The forearm of a laboratory robot ends beside the wrist. This piece links the two.

Datum: the wrist's centre. y runs along the bend axis, z along the forearm toward the tool.

- Wrist joint: its output face is at y = 86, with a 16 mm pilot, six M3 threads and two 3 mm pins on a 34 mm circle. Round it, a fixed reducer is 54 mm across; its flange, 74 mm, ends with its screw heads at y = 73. The wrist's housing ends at y = 60, where it is 88 mm across, and must not be touched.
- Forearm: a socket of 48.06 mm, 19 mm deep. Its mouth is at y = 74, z = -100, and its axis leans 26° away from the forearm's axis on the way to the wrist. Five radial M4 screws and an M4 stud sit 9 mm inside the mouth.
- Cables come through the socket to a connector of 10 × 7 × 25 mm, latched by hand.
- A cap of 58 mm with a 41 mm hole and three M3 on 49 mm closes the access.
- 191 N m for a moment, when the forearm's roll joint is stopped by a collision.
- 120 a year.

The piece has to bring a slanting neck round to a joint beside it, with a cable way inside. Such a hollow bend suits sand casting in A356 round one core, with the three ends milled afterwards. Walls are 4.5 mm.

At the joint, stepped bores of 76 and 56 mm pass over the fixed reducer with 1 mm all round. They end at a web 8.5 mm thick that bears on the output. The rim stops at y = 61.35, which leaves a gap of 1.35 mm to the wrist's housing. Opposite, the 41 mm opening lets a key reach the six screws, and later the connector.

The neck is a spigot of 48 mm, 18 mm long, with a 34 mm bore for the cables. It is the weakest section. Less its six tapped holes it has a section modulus of about 6,600 mm³, so 191 N m gives 29 MPa, even if all of it bends the neck. The holes are M4 threads in the spigot. The screws pull it outward all round, one against another, so they can't take up its 0.06 mm of play in the socket. Retaining compound does that, and must be on the spigot before it goes in.

The model, in CadQuery:

```python
"""Forearm end."""

import math
import cadquery as cq

NECK_D, NECK_L, NECK_Y, NECK_Z, NECK_TILT = 48, 18, 74, 100, 26  # where the two forearm castings meet, from the wrist centre
CAST_WALL, BLEND, LINK_GAP = 4.5, 12, 1.35
CASE_FLANGE = 3
OUTPUT_T = 4
CAP_D, CAP_HOLE, CAP_PCD = 58, 41, 49
CAP_LAND = 8
# the small joint's reducer
FLANGE, FLANGE_T, BOLT, BODY = 74, 7, 3, 54
OUT_Z, OUT_PCD, OUTS = 19, 34, 8
PILOT, WEB, DOWEL = 16, 8.5, 3
LINK_Z = OUT_Z + OUTPUT_T  # the next link bears here
WRIST_END_LIMB = [(NECK_Y, -NECK_Z, -NECK_TILT, 30, 30), (84, -76, -18, 34, 31), (92, -50, -8, 41, 30), (96, -24, -3, 41, 28), (97, 2, 0, 30, 22)]
WRIST_END_BARREL = [(60 + LINK_GAP, 44), (90, 46), (116, 43), (130, 37), (137, 30)]
RADIAL_M = 4  # the screws round the links' sockets
CLEARANCE = {3: 3.4, 4: 4.5, 5: 5.5, 6: 6.6, 8: 9}

SEAT = CASE_FLANGE - LINK_GAP
HUB_FLOOR = SEAT + LINK_Z
HUB_LAND = HUB_FLOOR + WEB + 1.5
NECK_LAND = NECK_L + 6

# places of the three ports, z looking outward
HUB = cq.Location((0, WRIST_END_BARREL[0][0], 0), (90, 0, 0))
CAP = cq.Location((0, WRIST_END_BARREL[-1][0], 0), (-90, 0, 0))
NECK_ROW = cq.Location((0, NECK_Y, -NECK_Z), (-NECK_TILT, 0, 0))
NECK = NECK_ROW * cq.Location((0, 0, -NECK_L), (180, 0, 0))


def circle_of(pcd, count, start=0):
    angles = [math.radians(start + k * 360 / count) for k in range(count)]
    return [(pcd / 2 * math.cos(a), pcd / 2 * math.sin(a)) for a in angles]


def holes(place, points, d, depth, z=0):
    return cq.Workplane(cq.Plane(place * cq.Location((0, 0, z)))).pushPoints(points).circle(d / 2).extrude(-depth)


def turned(profile, place):
    """Revolves an outline of (diameter, z) about the z axis of a place."""
    outline = cq.Workplane("XZ").polyline([(d / 2, z) for d, z in profile]).close()
    return outline.revolve(360, (0, 0, 0), (0, 1, 0)).val().moved(place)


def bore_out(bores, place):
    """Stepped bores, with a lead-in at each mouth."""
    profile, z = [(0, 1), (bores[0][0] + 1, 1)], 0
    for d, depth in bores:
        profile += [(d + 1, z), (d, z - 0.5), (d, -depth)]
        z = -depth
    return turned(profile + [(0, z)], place)


def limb_solid(rows, wall=0):
    """A loft through ellipses; with a wall, the room inside."""
    sections = []
    for k, (y, z, tilt, rx, ry) in enumerate(rows):
        a, b = rows[max(k - 1, 0)], rows[min(k + 1, len(rows) - 1)]
        turn = math.radians(tilt)
        along = abs((b[1] - a[1]) * math.cos(turn) - (b[0] - a[0]) * math.sin(turn))
        drift = abs((b[0] - a[0]) * math.cos(turn) + (b[1] - a[1]) * math.sin(turn))
        in_x = wall * math.hypot(1, (b[3] - a[3]) / along)
        in_y = max(in_x, wall * math.hypot(1, (abs(b[4] - a[4]) + drift) / along))
        section = cq.Workplane("XY").ellipse(rx - in_x, ry - in_y).val()
        sections.append(section.moved(cq.Location((0, y, z), (tilt, 0, 0))))
    return cq.Workplane(obj=cq.Solid.makeLoft(sections))


def barrel_solid(rows, wall=0):
    """A body of revolution about y; with a wall, the room inside."""
    points = []
    for k, (y, r) in enumerate(rows):
        a, b = rows[max(k - 1, 0)], rows[min(k + 1, len(rows) - 1)]
        points.append((r - wall * math.hypot(1, (b[1] - a[1]) / (b[0] - a[0])), y + wall * (k == 0)))
    return (
        cq.Workplane("XY")
        .spline(points)
        .lineTo(0, points[-1][1])
        .lineTo(0, points[0][1])
        .close()
        .revolve(360, (0, 0, 0), (0, 1, 0))
    )


def skin():
    outside = limb_solid(WRIST_END_LIMB).union(barrel_solid(WRIST_END_BARREL))
    barrel = outside.faces("%REVOLUTION").edges().vals()
    limb = outside.faces("%BSPLINE").edges().vals()
    return outside.newObject([edge for edge in limb if any(edge.isSame(other) for other in barrel)]).fillet(BLEND)


def room():
    inside = limb_solid(WRIST_END_LIMB, CAST_WALL).union(barrel_solid(WRIST_END_BARREL, CAST_WALL))
    # the metal left at each port: its diameter, and how deep it is
    for place, plug, land in (
        (HUB, 2 * WRIST_END_BARREL[0][1] + 24, HUB_LAND),
        (CAP, CAP_D + 8, CAP_LAND + 1),
        (NECK, 2 * WRIST_END_LIMB[0][3] + 24, NECK_LAND),
    ):
        inside = inside.cut(holes(place, [(0, 0)], plug, land + 10, 10))
    return inside


def make_forearm_end():
    piece = skin().cut(room())

    # the hub goes over a reducer, and is screwed to its output
    piece = piece.cut(bore_out([(FLANGE + 2, SEAT + FLANGE_T + BOLT + 1), (BODY + 2, HUB_FLOOR), (PILOT + 0.04, HUB_LAND + 0.5)], HUB))
    # the output's threads, less the two that hold the output flange
    link_screws = [p for k, p in enumerate(circle_of(OUT_PCD, OUTS)) if k % (OUTS // 2)]
    piece = piece.cut(holes(HUB, link_screws, CLEARANCE[3], WEB, -HUB_FLOOR))
    # two pins through the output flange take the torque from the reducer to the link
    output_dowels = circle_of(OUT_PCD, 2, 180 / OUTS - 90)
    piece = piece.cut(holes(HUB, output_dowels, DOWEL, WEB, -HUB_FLOOR))

    # a cap over the hub's screws, and a spot face on the far wall
    piece = piece.cut(bore_out([(CAP_HOLE, CAP_LAND + 1.5)], CAP))
    floor = WRIST_END_BARREL[-1][0] - WRIST_END_BARREL[0][0] - HUB_LAND + 1.5
    piece = piece.cut(holes(CAP, [(0, 0)], CAP_HOLE, 2, 2 - floor))
    piece = piece.cut(holes(CAP, circle_of(CAP_PCD, 3, 90), 3, CAP_LAND - 1))

    # the neck's spigot, turned out of the rim
    piece = piece.union(cq.Workplane(obj=turned([(0, 0), (NECK_D - 1, 0), (NECK_D, -0.5), (NECK_D, -NECK_L), (0, -NECK_L)], NECK)))
    piece = piece.cut(bore_out([(NECK_D - 14, NECK_LAND + 0.5)], NECK))
    for k in range(6):  # the first is the conduit holder's stud
        place = NECK_ROW * cq.Location((0, 0, -NECK_L / 2), (0, 0, 150 + k * 60)) * cq.Location((NECK_D / 2 + 3, 0, 0), (0, 90, 0))
        piece = piece.cut(holes(place, [(0, 0)], RADIAL_M, 11))
    return piece


result = make_forearm_end()
```
